- Holds two battery packs low in a small boat. Datum: x from the transom, bow negative; y from the centreline; z up.
- Packs: 5 kg each, 250 across the boat, 130 long, 110 high, centred at x = -1030 and -884.
- They stand on two skids, 56 wide and 283 long, at y = ±70. Each skid has an M6 screw at x = -957. A third M6, at y = 0, clamps the packs down.
- Support: plastic stringers 8 thick at y = ±150, top z = 62; a keel web 8 thick at y = 0, top z = 20, notched round the middle screw. Aft of x = -810 the web steps up to z = 62.
- Other trays end at x = -1108 and begin at x = -806.
- Slamming at 5 g: 500 N downward.
- Bilge water may splash in. 40 a year.

Weight this heavy belongs as low as the keel web allows, so the tray is a well with its floor at z = 20 and its flanges on the stringers. Four bends in 1.9 mm 5052 sheet make it, from a laser-cut blank.

The well is 250.6 wide inside, which leaves the packs 0.3 a side, so they can't build up speed across the boat. The tray is 290 long and keeps 6 clear of the other trays, but only 2 clear of the keel web's step, so it can't grow aft.

At 5 g each skid presses with 250 N between keel web and wall, a span of about 126. That bends the floor by 250 x 126 / 4 = 7,900 N mm, or 45 MPa, well within the sheet.

Three 8.7 holes take M6 clinch nuts for the skids and the clamp. Six 4 mm holes fix the flanges. Four 16 drains lie between the skids, so splashed water runs out.

The model, in CadQuery:

```python
"""Battery tray."""

import cadquery as cq

CLINCH = {3: (4.2, 6.3, 1.5), 4: (5.4, 7.9, 2), 6: (8.7, 11, 4)}  # self-clinching nuts: hole, body, height

STRINGER_Y = 150
STRINGER_TOP = 62
SHEET_T = 1.9
TRAY_FLOOR = 20
BATTERY_TRAY_SCREWS = (-1090, -960, -830)
PACK, PACK_X, TRAY_HALF, TRAY_DRAIN = (130, 250, 110), (-1030, -884), 160, 16
CLAMP_X = sum(PACK_X) / 2
SKID_Y = 70
PACK_PLAY = 0.3
WELL = PACK[1] / 2 + PACK_PLAY + SHEET_T
BATTERY_TRAY_L = 290
BATTERY_TRAY_PATH = [(-TRAY_HALF, STRINGER_TOP), (-WELL, STRINGER_TOP), (-WELL, TRAY_FLOOR), (WELL, TRAY_FLOOR), (WELL, STRINGER_TOP), (TRAY_HALF, STRINGER_TOP)]

# the upper face of the sheet, from +y back to -y
WELL_INSIDE = WELL - SHEET_T
UPPER_PATH = [
    (TRAY_HALF, STRINGER_TOP + SHEET_T),
    (WELL_INSIDE, STRINGER_TOP + SHEET_T),
    (WELL_INSIDE, TRAY_FLOOR + SHEET_T),
    (-WELL_INSIDE, TRAY_FLOOR + SHEET_T),
    (-WELL_INSIDE, STRINGER_TOP + SHEET_T),
    (-TRAY_HALF, STRINGER_TOP + SHEET_T),
]


def bends(*heights):
    """Picks the bend edges at the given heights, leaving out the rims of the flanges."""
    return lambda e: abs(e.Center().y) < STRINGER_Y and any(abs(e.Center().z - z) < 0.01 for z in heights)


tray = (
    cq.Workplane("YZ")
    .workplane(offset=CLAMP_X)
    .polyline(BATTERY_TRAY_PATH + UPPER_PATH)
    .close()
    .extrude(BATTERY_TRAY_L / 2, both=True)
)

# the inside radius of each bend is one thickness
tray = tray.edges("|X").filter(bends(TRAY_FLOOR, STRINGER_TOP + SHEET_T)).fillet(2 * SHEET_T)
tray = tray.edges("|X").filter(bends(TRAY_FLOOR + SHEET_T, STRINGER_TOP)).fillet(SHEET_T)

tray = tray.edges("|Z").filter(lambda e: abs(e.Center().y) > STRINGER_Y).fillet(5)

tray = (
    tray.copyWorkplane(cq.Workplane("XY", origin=(0, 0, STRINGER_TOP)))
    .pushPoints([(x, y) for x in BATTERY_TRAY_SCREWS for y in (-STRINGER_Y, STRINGER_Y)])
    .circle(2)
    .cutBlind(3)
)

tray = (
    tray.copyWorkplane(cq.Workplane("XY", origin=(CLAMP_X, 0, TRAY_FLOOR)))
    .rarray(1, SKID_Y, 1, 3)
    .circle(CLINCH[6][0] / 2)
    .cutBlind(3)
)

tray = (
    tray.copyWorkplane(cq.Workplane("XY", origin=(CLAMP_X, 0, TRAY_FLOOR)))
    .rarray(PACK_X[1] - PACK_X[0], SKID_Y / 2, 2, 2)
    .circle(TRAY_DRAIN / 2)
    .cutBlind(3)  # drains the tray, between the skids
)

result = tray
```
